- Hangs a hobby gearmotor under a robot's deck. One part must serve left and right. 600 a year.
- Datum: where the gearbox's flat inner side meets the deck's underside, on the line of its screws.
- Gearbox: two M3 screws, 3.55 and 21.05 down, with lock nuts (5.5 across flats) on the side away from the gearbox. A peg, 4 across and 2 high, stands 9.5 to one side, 12.3 down; on the other motor it is on the opposite side.
- Deck: two 3.2 holes, 14 apart, 8.1 from the gearbox's side, away from the wheel.
- Load: 7.6 N upward at the wheel, 35.8 beyond the gearbox's inner side and 20.5 from the line of the screws, on the peg's side.
- The gearbox is screwed to the clamp before the clamp goes under the deck. The upper nut must then be reachable with a socket. Dry rooms.

The upper nut decides the shape. Its corners come within 0.4 mm of the deck, just where an ordinary bracket's foot would lie. So the foot is split by a window 8.8 wide, room for a socket, and a straight tongue stands in it for the nut to bear on. The tongue's screw hole is a slot open at the top.

Such a thin, loaded section calls for steel: 1.52 mm S235, laser-cut, bent once at 1.25 inside radius and zinc plated. At the bend 12.2 mm of width remains, or 4.7 mm³. The foot bears on the deck from the end of the bend, 2.8 mm in, so the lever is 38.6. With 7.6 N that gives 62 MPa on average, against a yield of 235; the half nearer the axle takes more.

The web is 21 wide and 25.3 deep. A 4.4 mm notch in each edge takes the peg on whichever side it lies, so one part fits both motors.

CAD program (OpenSCAD, mm):

```openscad
// Motor clamp. The foot's top lies on z = 0 and points to -y; the gearbox lies on y = 0.

$fn = 96;
eps = 0.01;

M3_CLEAR = 3.2;
TYRE_D = 65;
AXLE_Z = TYRE_D / 2;
LOWER_Z = 44.8;
NOTCH_Y = 36.5;
GEARBOX_T = 18.8;
MOTOR_HOLE_X = 20.5;
MOTOR_HOLE_PITCH = 17.5;
MOTOR_PEG_X = 11;
MOTOR_Y = NOTCH_Y - GEARBOX_T;
CLAMP_T = 1.52;  // 16 gauge
CLAMP_BEND_R = 1.25;
CLAMP_W = 21;
CLAMP_DROP = 25.3;
CLAMP_FOOT = 12;
CLAMP_CORNER = 1.5;
CLAMP_HOLE_PITCH = 14;
CLAMP_HOLE_Y = 9.6;
CLAMP_WINDOW_W = 8.8;
CLAMP_WINDOW_DROP = 3.6;
CLAMP_TONGUE_W = 5.8;
CLAMP_TONGUE_DROP = 0.4;
PEG_CLEAR = 4.4;
CLAMP_AXLE = LOWER_Z - AXLE_Z;

module slot(pitch, d) {
    hull()
        for (x = [-pitch / 2, pitch / 2])
            translate([x, 0]) circle(d = d);
}

// For the TT gearbox: a hole, an open slot in the tongue, and a notch for its peg on either side.
module clamp_web_holes() {
    translate([0, -CLAMP_AXLE - MOTOR_HOLE_PITCH / 2])
        circle(d = M3_CLEAR);
    translate([0, -CLAMP_AXLE + MOTOR_HOLE_PITCH / 2 + M3_CLEAR / 2])
        rotate(90) slot(M3_CLEAR, M3_CLEAR);
    for (side = [-1, 1])
        translate([side * (MOTOR_HOLE_X - MOTOR_PEG_X + PEG_CLEAR / 2), -CLAMP_AXLE])
            slot(PEG_CLEAR, PEG_CLEAR);
}

// One side of the bent sheet, filled to the far ends of both legs.
module bend(inset, over) {
    centre = CLAMP_BEND_R + CLAMP_T;
    hull() {
        translate([-centre, -centre]) circle(centre - inset);
        polygon([
            [-CLAMP_FOOT - over, -inset],
            [-CLAMP_FOOT - over, -CLAMP_DROP - over],
            [-inset, -CLAMP_DROP - over]
        ]);
    }
}

// The legs run on by eps; the leg outlines trim them to length.
module section() {
    difference() {
        bend(0, eps);
        bend(CLAMP_T, 2 * eps);
    }
}

module leg_outline(length) {
    hull() {
        translate([-CLAMP_W / 2, 0]) square([CLAMP_W, eps]);
        for (side = [-1, 1])
            translate([side * (CLAMP_W / 2 - CLAMP_CORNER), -length + CLAMP_CORNER])
                circle(CLAMP_CORNER);
    }
}

module bent_sheet() {
    intersection() {
        rotate([90, 0, 90])
            linear_extrude(CLAMP_W + 2 * eps, center = true) section();
        // web
        rotate([90, 0, 0]) translate([0, 0, -eps])
            linear_extrude(CLAMP_FOOT + 3 * eps) leg_outline(CLAMP_DROP);
        // foot
        translate([0, 0, -CLAMP_DROP - 2 * eps])
            linear_extrude(CLAMP_DROP + 3 * eps) leg_outline(CLAMP_FOOT);
    }
}

module clamp() {
    difference() {
        union() {
            difference() {
                bent_sheet();
                // room for a socket on the upper nut, between the two feet
                translate([-CLAMP_WINDOW_W / 2, -CLAMP_FOOT - eps, -CLAMP_WINDOW_DROP])
                    cube([CLAMP_WINDOW_W, CLAMP_FOOT + 2 * eps, CLAMP_WINDOW_DROP + eps]);
            }
            // the tongue that this nut bears on
            translate([-CLAMP_TONGUE_W / 2, -CLAMP_T, -CLAMP_TONGUE_DROP - CLAMP_WINDOW_DROP])
                cube([CLAMP_TONGUE_W, CLAMP_T, CLAMP_WINDOW_DROP]);
        }
        rotate([90, 0, 0]) translate([0, 0, -eps])
            linear_extrude(CLAMP_T + 2 * eps) clamp_web_holes();
        for (side = [-1, 1])
            translate([side * CLAMP_HOLE_PITCH / 2, CLAMP_HOLE_Y - MOTOR_Y, -CLAMP_T - eps])
                cylinder(h = CLAMP_T + 2 * eps, d = M3_CLEAR);
    }
}

clamp();
```
